A diesel's silencer stands on the hull, while its tailpipe stands on a removable sloping roof. This part hangs under the roof and picks up the silencer's outlet when the roof is lowered. Datum: the exhaust axis, at the roof's underside.

- Roof: 3 mm steel, sloping 11.7°, with an exhaust hole 37 mm wide.
- Silencer outlet: an upright spigot of 38.8 mm diameter, its straight part ending 145 mm below the datum, with a 5 mm lead-in cone above.
- A bellows, 46 mm across, ends 181 mm below the datum. It lets the spigot shift a little, and must not be touched.
- The roof comes off straight up, without tools at this joint.
- Hot exhaust gas; the outside can reach several hundred degrees.
- 20 a year.

Since the roof must lift straight off, the joint is a sliding sleeve with no clamp.

A standard tube of 42 × 1.5 mm has a bore of 39 mm, 0.2 mm over the spigot. That is close enough to hold back most of the gas, and the silencer's bellows takes up misalignment.

The tube is 175 mm long on its axis. It overlaps the spigot by 30 mm, or 35 mm with the cone, and stops 6 mm above the bellows. The lower end is sawn square. The upper end is mitred at 11.7°, so it lies flat against the sloping roof and can be welded all round outside the 37 mm hole.

S235 welds readily to the roof. After welding, the tube gets a silicone paint rated for 650 °C, because ordinary paint would burn off. Sawing is all the shaping it needs.

The model, in CadQuery:

```python
"""Nose inlet."""

import cadquery as cq

FACE_Y = -1915
NOSE_Z = 1197
ROOF_Z = 1305
NOSE_KNEE = -1395
STACK_Y = -1805
STACK_D = 42
STACK_Z = 1045
STACK_WALL = 1.5

# The inlet hangs under the nose roof; heights are from the roof's underside.
NOSE_SLOPE = (ROOF_Z - NOSE_Z) / (NOSE_KNEE - FACE_Y)
stack_foot = NOSE_Z + (STACK_Y - FACE_Y) * NOSE_SLOPE
inlet_z = round(STACK_Z - stack_foot)

mitre = cq.Plane(origin=(0, 0, 0), xDir=(1, 0, 0), normal=(0, -NOSE_SLOPE, 1))
above_roof = cq.Workplane(mitre).rect(4 * STACK_D, 4 * STACK_D).extrude(2 * STACK_D)

result = (
    cq.Workplane("XY", origin=(0, 0, inlet_z))
    .circle(STACK_D / 2)
    .circle(STACK_D / 2 - STACK_WALL)
    .extrude(STACK_D - inlet_z)
    .cut(above_roof)
)
```
